A servo motor's own flange doesn't reach the threads of the machine it drives, and this part joins them; 3,000 a year. With the motor's axis as origin, the machine has M8 threads at (31, ±76) and (-64, ±76), a fixed 5 mm dowel at (18, 76) and a 5 mm hole at (-51, -76), for which this part brings a dowel 20 long standing out 7. From the other side comes a pilot 73.03 across and 1.52 high, with four M5 screws at (±34.8, ±34.8) that reach 12.5 mm in. The motor may stand at most 18 mm off the machine. The machine's flat runs from -86.5 to 53.5 in x and ±97.5 in y. A gear pushes sideways on the shaft with up to 860 N, and oil is about.

Depth comes first: 13 mm of dowel and 12.5 of screw must fit, under an 18 mm limit. I take 16 mm, so the screws stop 3.5 short of the machine.

It is 6061-T6, milled. Outline, bore and holes are cut from the front in one set-up, so the pilot's bore and the dowel holes keep their places to each other. The back is then faced, and the plate anodised against oil and water.

The outline, 122 x 173, leaves at least 10 mm from each M8 centre to the edge. The bore is 73.08, a close slip over the pilot. One dowel hole is 4.98, to grip the plate's own dowel, and the other 5.02, to slip over the machine's. M8 holes are 9 mm. There is also one plain hole, 5 mm, at (-18.5, 39), with a shallow spot face. I put no 11 mm hole opposite, at (-18.5, -39): it would leave only 1.1 mm of wall to the bore, its 15 mm spot face would cut 0.9 mm into the bore, and its other end would reach over 1.5 mm past the edge of the motor's flange, 85.9 square, so oil in the bore could run out through it. Nothing would use such a hole.

CAD program (CadQuery, mm):

```python
"""Adapter plate."""

from math import sqrt
import cadquery as cq

BOLT_CIRCLE = 98.43
MOUNT_PITCH = BOLT_CIRCLE / sqrt(2)
MOUNT_HOLES = [(x * MOUNT_PITCH / 2, y * MOUNT_PITCH / 2) for x, y in ((1, 1), (-1, 1), (-1, -1), (1, -1))]
LEAD_IN, EDGE_BREAK = 0.5, 0.3
M5 = 5
PLATE_NEAR, PLATE_FAR, PLATE_H, PLATE_T, PLATE_R = 74, 48, 173, 16, 1
PLATE_BORE = 73.08
FIXING_D, FIXING_NEAR, FIXING_FAR, FIXING_Y = 9, -64, 31, 76
FIXING_HOLES = [(FIXING_FAR, FIXING_Y), (FIXING_NEAR, FIXING_Y), (FIXING_NEAR, -FIXING_Y), (FIXING_FAR, -FIXING_Y)]
DOWEL_BESIDE = 13
DOWEL_FITS = (4.98, 5.02)  # ISO 2338 5 m6: the plate's own dowel is pressed in, the machine's slips in
DOWEL_HOLES = [(FIXING_NEAR + DOWEL_BESIDE, -FIXING_Y), (FIXING_FAR - DOWEL_BESIDE, FIXING_Y)]
PLATE_HOLES = [(FIXING_HOLES, FIXING_D), *(([place], d) for place, d in zip(DOWEL_HOLES, DOWEL_FITS)), (MOUNT_HOLES, M5)]
SPARE_X, SPARE_Y, SPOT_DEPTH = -18.5, 39, 0.3
SPARE_HOLES = [((SPARE_X, SPARE_Y), 5, 10)]  # place, hole, spot face

# the front face, seen from below: its local x is the plate's y, and its local y the plate's x
front = cq.Workplane(cq.Plane(origin=(0, 0, 0), xDir=(0, 1, 0), normal=(0, 0, -1)))
bore_edge = cq.selectors.RadiusNthSelector(-1)

plate = (
    cq.Workplane("XY", origin=((PLATE_FAR - PLATE_NEAR) / 2, 0, 0))
    .box(PLATE_NEAR + PLATE_FAR, PLATE_H, PLATE_T, centered=(True, True, False))
    .edges("|Z")
    .fillet(PLATE_R)
    .faces("|Z")
    .edges()
    .chamfer(LEAD_IN)
    .copyWorkplane(front)
    .hole(PLATE_BORE)  # takes the NEMA 34 pilot
)
plate = plate.faces("<Z").edges(bore_edge).chamfer(LEAD_IN)
plate = plate.faces(">Z").edges(bore_edge).chamfer(EDGE_BREAK)

for places, d in PLATE_HOLES:
    plate = (
        plate.copyWorkplane(front)
        .pushPoints([(y, x) for x, y in places])
        .cskHole(d, d + 2 * EDGE_BREAK, 90)
    )
for (x, y), d, spot in SPARE_HOLES:
    plate = plate.copyWorkplane(front).pushPoints([(y, x)]).cboreHole(d, spot, SPOT_DEPTH)

result = plate
```
